A small stop valve for drinking water shuts by pressing a soft washer on a brass seat.

- The washer lies in a round cup in the stem's foot, 14.25 mm across and 3.2 mm deep. An M4 screw with an 8 mm head holds it through the middle.
- The seat is a rounded bead 1 mm high, with its crest on a 12.15 mm circle. With the valve shut, the crest is 2.5 mm from the cup's floor. If the wheel is forced, metal stops the travel 0.3 mm further on.
- It must seal 10.3 bar at up to 80 °C with a squeeze of 10 to 20 %, and stay under 30 % when forced.
- It turns against the bead as the valve shuts.
- A plumber must be able to replace it cheaply.
- 100,000 a year, plus spares.

The thickness follows from the squeeze. With 2.5 mm between crest and cup floor, a 3 mm washer is pressed in by 0.5 mm, or 17 %. When the wheel is forced to the metal stop, that grows to 0.8 mm, or 27 %, still under the limit.

I choose nitrile rubber: it follows small marks in the seat and costs little. Ordinary nitrile sheet can give off harmful substances to the water, so the washers and the spares must be cut from a compound certified for drinking water at 80 °C, to NSF/ANSI/CAN 61. Its life at 80 °C has to be tested.

The outside is 14.25 mm, a 9/16 inch tap washer, and fills the cup so that the rubber has nowhere to spread. The hole is 4 mm, close on the screw. Both faces are flat, so the washer is simply cut from sheet and can go in either way up.

The part in OpenSCAD (millimetres):

```openscad
// Seat washer.

$fn = 96;

WASHER_D = 14.25;
WASHER_T = 3;
SCREW_D = 4;
outside = WASHER_D;
bore = SCREW_D;
thickness = WASHER_T;

linear_extrude(thickness)
    difference() {
        circle(d = outside);
        circle(d = bore);
    }
```
